This insulator holds three brass blades in a 30 A plug. Depths count from its face; the blades sit at 9°, 113° and 226°.

- **Blades,** 1.8 mm thick: curved on a 25.4 mm circle, 10.2 wide from 1 mm deep. Flat tails, 14.8 wide, offset 0.6 anticlockwise, run from 6.5 to 20.9 deep, inner face 12.5 from the axis. The 9° blade's flange, 4.9 anticlockwise, reaches in to radius 9.55.
- **Terminals,** 13.7 deep: a plate 11.2 × 12 × 3 opens 4 mm inward of the tail, and rocks on a heel on the tail's inner face, 0.8 high and reaching 7 anticlockwise; the screw's 9.4 mm head is outside, driven from the side, and mustn't fall out.
- **Shell:** 46.6 mm mouth; 6.8 mm key at 323°, inner radius 21.6; bosses 25 deep, radius 19.2, at 82° and 283°. ST2.9 × 30 screws, waisted to 2.1 for 19 mm, must stay in this part.
- **Cover:** 2.5 mm plate, 21 deep.

Loads: 89 N per blade, 3 N m twist, 2.26 N m per terminal. V-0; 200,000 a year.

The blades and terminals enter from behind, so a straight-pull mould can make this part in V-0 nylon, with all pockets open to the rear.

Each blade is pressed into a face slot 0.08 mm narrower than itself, which also shuts the line pockets to stray strands. The tail's edges run in grooves with 0.4 mm crush ribs. The grooves' closed ends take a pull: 89 N on 6.6 mm² is 13.5 MPa.

The pocket walls keep the clamp plate from turning. Outside the screw's head stands a lip with a 6.6 mm window, which admits the driver but not the head.

Two posts reach the shell's bosses. In each, a 2 mm web with a 2.3 mm hole lets the screw's waist slide but stops its 2.9 mm thread.

A keyway takes the twist. Five 3 mm studs pass through the cover and are heat-staked over it, which ties the pocket walls together. The gate is sunk 0.6 mm into the skirt, so a trimmed stub of 0.5 mm clears the mouth.

The part in FreeCAD (millimetres):

```python
"""Front body."""

import FreeCAD as App
import Part
from FreeCAD import Vector
from math import radians, tan

DRAFT = 0.5
SLOPE = tan(radians(DRAFT))
BLADE_R, BLADE_T = 12.7, 1.8
POLES = {"G": 9, "X": 113, "Y": 226}  # degrees round the face
HEAD_W = 9.8
FLANGE_Y, FLANGE_X = 4.9, 8.2  # the earth blade's key
PLUG_W = 10.2
TAIL_X = 12.5
TAIL_W = 14.8
TAIL_TOP = -6.5
TERMINAL_Y = 0.6
WIRE_GAP = 4
HEEL_H = 0.8
PLATE_W = 11.2
PLATE_T = 3
PLATE_X = TAIL_X - WIRE_GAP - PLATE_T  # the wall on which an opened plate stops
TERMINAL_HEAD = (9.4, 3.3)
BODY_R, FACE_EDGE, SLOT_W = 23.1, 0.9, 2.3
SPARE_R, SPARE_SLOTS = 16.5, (POLES["G"] - 25, POLES["G"] + 29, POLES["X"] - 20)
PANEL_R, PANEL_SIZE, PANEL_DEPTH = 18.2, (5.6, 11.5), 0.15  # the sunk field beside the earth blade
BORE_D, SCREW_R, SCREW_ANGLES = 6.2, 19.2, (82, 283)
KEY_ANGLE = 323
KEY_W = 6.8
KEY_R = 21.6
KEY_TOP = -1.5
FACE_T, SKIRT_H, BODY_WALL, SPARE_DEPTH, BORE_DEPTH = 2.5, 6.5, 1.7, 1.5, 4
GATE_R, GATE_POCKET_W, GATE_POCKET_H = BODY_R - 0.6, 5, 2  # the gate is sunk, so that its vestige of 0.5 at most clears the shell's mouth
POCKET_H, WINDOW_W, LIP_GAP, HUB_D, PLAY = 21, 6.6, 2.8, 15, 0.2
GROOVE_DEPTH, CRUSH_W, GRIP = 0.9, 0.4, 0.08  # a blade is pressed into its slot, and each edge of its tail between three crush ribs
POST_D, POST_H = 6.6, 25  # the posts pass through the cover: over 6 of air and creepage from live metal to their screws
COVER_T = 2.5
STUD_AT, STUD_D, STUD_PROUD, STUD_HEAD = (15.6, 9.2), 3, 4.5, 5  # heat-staked; they tie the pockets' walls against the driver's torque
ASSEMBLY_D = 2.9
WEB_HOLE = 2.3
WEB_T = 2


def at(x, y, z=0, angle=0):
    """A placement turned about its own vertical axis"""
    return App.Placement(Vector(x, y, z), App.Rotation(Vector(0, 0, 1), angle))


def turned(angles, z=0):
    return [at(0, 0, z, angle) for angle in angles]


def screw_places(z):
    return [place * at(SCREW_R, 0) for place in turned(SCREW_ANGLES, z)]


def stud_places(z):
    """Both sides of each pocket, but for the one that a screw's post backs."""
    # each is turned so that the seam of a round stud lies within the pocket's wall
    return [place * at(STUD_AT[0], TERMINAL_Y + side * STUD_AT[1], 0, -90 * side)
            for pole, place in zip(POLES, turned(POLES.values(), z))
            for side in (1, -1) if (pole, side) != ("X", -1)]


def copies(tool, places):
    """The tool's solid at each of the places"""
    shapes = []
    for place in places:
        shape = tool.copy()
        shape.Placement = place * tool.Placement
        shapes.append(shape)
    return shapes


def mirrored(half):
    """A closed outline from its half on +y."""
    return [*half, *((x, -y) for x, y in reversed(half))]


def cone(bottom_r, top_r, height):
    """A cone that hangs down from the origin"""
    return Part.makeCone(bottom_r, top_r, height, Vector(0, 0, -height))


def cylinder(radius, height):
    """A cylinder that hangs down from the origin"""
    return Part.makeCylinder(radius, height, Vector(0, 0, 0), Vector(0, 0, -1))


def drafted(points, top, depth, taper):
    """A sharp-cornered prism down from the level top; it narrows downward if taper is positive."""
    corners = [Vector(x, y, top) for x, y in points]
    upper = Part.makePolygon([*corners, corners[0]])
    lower = upper.makeOffset2D(-depth * tan(radians(taper)), 2).Wires[0].translated(Vector(0, 0, -depth))
    return Part.makeLoft([upper, lower], True)


def tapered_box(width, length, height, taper):
    """A box that stands on the origin and narrows upward"""
    x, y, inset = width / 2, length / 2, height * tan(radians(taper))
    wedge = Part.makeWedge(-x, 0, -y, inset - y, inset - x, x, height, y, y - inset, x - inset)
    return wedge.rotated(Vector(0, 0, 0), Vector(1, 0, 0), 90)


def top_edges(solid):
    return max(solid.Faces, key=lambda face: face.CenterOfMass.z).Edges


def body_disc():
    disc = cone(BODY_R, BODY_R - 0.1, SKIRT_H)
    return disc.makeFillet(FACE_EDGE, top_edges(disc))


def crush_rib(height):
    """A rib with its tip at the origin, towards -x; it grows upward by the draft, round its corners too."""
    y, growth = CRUSH_W / 2, height * SLOPE
    shank = Part.Face(Part.makePolygon([
        Vector(0, -y, 0), Vector(0, y, 0), Vector(0, y + growth, height), Vector(0, -y - growth, height),
        Vector(0, -y, 0)])).extrude(Vector(3 * PLAY, 0, 0))
    tip = Part.Face(Part.makePolygon([
        Vector(0, -y, 0), Vector(0, -y, height), Vector(-growth, -y, height),
        Vector(0, -y, 0)])).extrude(Vector(0, CRUSH_W, 0))
    corner = Part.makeCone(0, growth, height, Vector(0, 0, 0), Vector(0, 0, 1), 90)
    return shank.fuse([tip, *copies(corner, [at(0, y, 0, 90), at(0, -y, 0, 180)])])


def terminal_pocket():
    """From the axis outward: clamp plate and wire, the heel's way in, screw head, and a lip with the driver's window"""
    heel_x, lip_x = TAIL_X - HEEL_H - PLAY, TAIL_X + BLADE_T + LIP_GAP
    tail_in, tail_out, window_x = TAIL_X + PLAY, TAIL_X + BLADE_T + PLAY, lip_x + BODY_WALL + 0.3
    plate_y, plug_y, ledge_y = PLATE_W / 2 + PLAY, PLUG_W / 2 + PLAY, TERMINAL_Y + TAIL_W / 2 - GROOVE_DEPTH
    head_y = TERMINAL_HEAD[0] / 2 + PLAY
    plate_room = drafted(
        [(PLATE_X, -plate_y), (tail_in, -plate_y), (tail_in, -plug_y), (tail_out, -plug_y), (tail_out, 0), (tail_in, 0),
         (tail_in, ledge_y), (TAIL_X, ledge_y), (heel_x, plate_y + PLAY), (PLATE_X, plate_y)],  # room for the plate to rock
        -FACE_T, POCKET_H - FACE_T, -DRAFT)
    head_room = drafted(
        mirrored([(window_x, WINDOW_W / 2), (lip_x, WINDOW_W / 2), (lip_x, head_y), (TAIL_X, head_y)]),
        -FACE_T, POCKET_H - FACE_T, -DRAFT).translated(Vector(0, TERMINAL_Y, 0))
    seat = POCKET_H + TAIL_TOP
    ease = 2 * seat * SLOPE - GRIP  # the ribs bite at the grooves' closed ends, which take a pull on the blade
    rib_y = (TAIL_W - GROOVE_DEPTH) / 2
    side_x, end_y = (BLADE_T + ease) / 2, (TAIL_W + ease) / 2
    rib_places = [
        at(side_x, rib_y), at(side_x, -rib_y),
        at(-side_x, rib_y, 0, 180), at(-side_x, -rib_y, 0, 180),
        at(0, end_y, 0, 90), at(0, -end_y, 0, 270),
    ]
    tail_room = (
        tapered_box(BLADE_T + 3 * PLAY, TAIL_W + 3 * PLAY, seat, DRAFT)
        .cut(copies(crush_rib(seat), rib_places))
        .translated(Vector(TAIL_X + BLADE_T / 2, TERMINAL_Y, -POCKET_H))
    )
    pocket = plate_room.fuse([head_room, tail_room])
    walls = drafted(
        mirrored([(lip_x + BODY_WALL, head_y + 1), (tail_out + 1, TAIL_W / 2 + BODY_WALL), (heel_x, TAIL_W / 2 + BODY_WALL),
                  (PLATE_X + 1, plate_y + 2.2), (PLATE_X - BODY_WALL, plate_y + 1)]),
        -FACE_T, POCKET_H - FACE_T, DRAFT).translated(Vector(0, TERMINAL_Y, 0))
    return walls, pocket


def blade_slot(width, length, depth):
    ring = cylinder(BLADE_R + width / 2, depth).cut(cylinder(BLADE_R - width / 2, depth))
    return ring.common(Part.makeBox(2 * BLADE_R, length, depth, Vector(0, -length / 2, -depth)))


def gate_pocket():
    """A flat at the skirt's edge, below the shell's rim"""
    return (
        tapered_box(GATE_POCKET_W, GATE_POCKET_W, GATE_POCKET_H, 3)
        .translated(Vector(GATE_R + GATE_POCKET_W / 2, 0, -SKIRT_H))
    )


staked = True  # as assembled; False gives the part as moulded, with straight studs that stand 4.5 proud of the cover

depth = POCKET_H - FACE_T
poles = turned(POLES.values())
walls, pocket = terminal_pocket()
slots = [blade_slot(SLOT_W, HEAD_W + 1, SPARE_DEPTH), blade_slot(BLADE_T - GRIP, PLUG_W + PLAY, FACE_T)]

cavity = cone(BODY_R - BODY_WALL, BODY_R - BODY_WALL - 0.1, SKIRT_H - FACE_T)
cavity = cavity.makeChamfer(0.5, top_edges(cavity))
# the cavity's seam lies within a screw's post
body = body_disc().cut(copies(cavity, [at(0, 0, -FACE_T, SCREW_ANGLES[0])]))
body = body.fuse(cone(HUB_D / 2, HUB_D / 2 + 0.2, depth).translated(Vector(0, 0, -FACE_T)))

# posts round the assembly screws
body = body.fuse(copies(cone(BORE_D / 2 + 0.6, BORE_D / 2 + 0.7, SKIRT_H - FACE_T), screw_places(-FACE_T)))
body = body.fuse(copies(cone(POST_D / 2 - 0.1, POST_D / 2 + 0.2, POST_H - FACE_T), screw_places(-FACE_T)))

# studs for the cover
body = body.fuse(copies(cone(STUD_D / 2 + 0.2, STUD_D / 2 + 0.4, depth), stud_places(-FACE_T)))
stud = COVER_T + (0 if staked else STUD_PROUD)
body = body.fuse(copies(cone(STUD_D / 2 - stud * SLOPE, STUD_D / 2, stud), stud_places(-POCKET_H)))
if staked:
    head = cylinder(STUD_HEAD / 2, STUD_PROUD * (STUD_D / STUD_HEAD) ** 2)
    body = body.fuse(copies(head, stud_places(-POCKET_H - COVER_T)))

body = body.fuse(copies(walls, poles))
for room in (pocket, *slots):
    body = body.cut(copies(room, poles))

# the hub is cored between the pockets
core_r, core_x = HUB_D / 2 - BODY_WALL, PLATE_X - BODY_WALL
beside = drafted(mirrored([(core_x + HUB_D, HUB_D / 2), (core_x, HUB_D / 2)]), -FACE_T, depth, DRAFT)
core = cone(core_r + depth * SLOPE, core_r, depth).translated(Vector(0, 0, -FACE_T)).cut(copies(beside, poles))
body = body.cut(core)

# the earth flange's way through face and pocket; it passes inside the tail's groove
way = turned([POLES["G"]])
way_x, way_y = FLANGE_X - 0.35, FLANGE_Y + BLADE_T + 0.1
way_end, way_low = TAIL_X + 0.1, way_y - BLADE_T - 0.9
flange_way = drafted([(way_x, way_low), (way_end, way_low), (way_end, way_y), (way_x, way_y)], 0, POCKET_H, -DRAFT)
body = body.cut(copies(flange_way, way))

flange_slot = Part.makeBox(BLADE_R - FLANGE_X, BLADE_T, SPARE_DEPTH,
                           Vector(FLANGE_X, -FLANGE_Y - BLADE_T, -SPARE_DEPTH))
body = body.cut(copies(flange_slot, way))
spare_slot = Part.makeBox(SPARE_R - BLADE_R, SLOT_W, SPARE_DEPTH, Vector(BLADE_R, -SLOT_W / 2, -SPARE_DEPTH))
upright = [edge for edge in spare_slot.Edges if abs(edge.tangentAt(edge.FirstParameter).z) > 0.9]
spare_slot = spare_slot.makeFillet(0.9, upright)
body = body.cut(copies(spare_slot, turned(SPARE_SLOTS)))

panel = Part.makeBox(*PANEL_SIZE, PANEL_DEPTH,
                     Vector(PANEL_R - PANEL_SIZE[0] / 2, -PANEL_SIZE[1] / 2, -PANEL_DEPTH))
body = body.cut(copies(panel, way))

body = body.cut(copies(cone(BORE_D / 2 - 0.05, BORE_D / 2, BORE_DEPTH), screw_places(0)))
body = body.cut(copies(cylinder(WEB_HOLE / 2, POST_H), screw_places(0)))
# room for the thread behind the web
thread_room = cone(ASSEMBLY_D / 2 + 0.35, ASSEMBLY_D / 2 + 0.15, POST_H - BORE_DEPTH - WEB_T)
body = body.cut(copies(thread_room, screw_places(-BORE_DEPTH - WEB_T)))

# keyway: it takes the locking torque from the shell
key_x, key_y = KEY_R - 0.6, KEY_W / 2 + PLAY
keyway = drafted(mirrored([(key_x + 3, key_y), (key_x, key_y)]), KEY_TOP, SKIRT_H, -1)
body = body.cut(copies(keyway, turned([KEY_ANGLE])))
body = body.cut(gate_pocket())

result = body.removeSplitter()
Part.show(result)
```
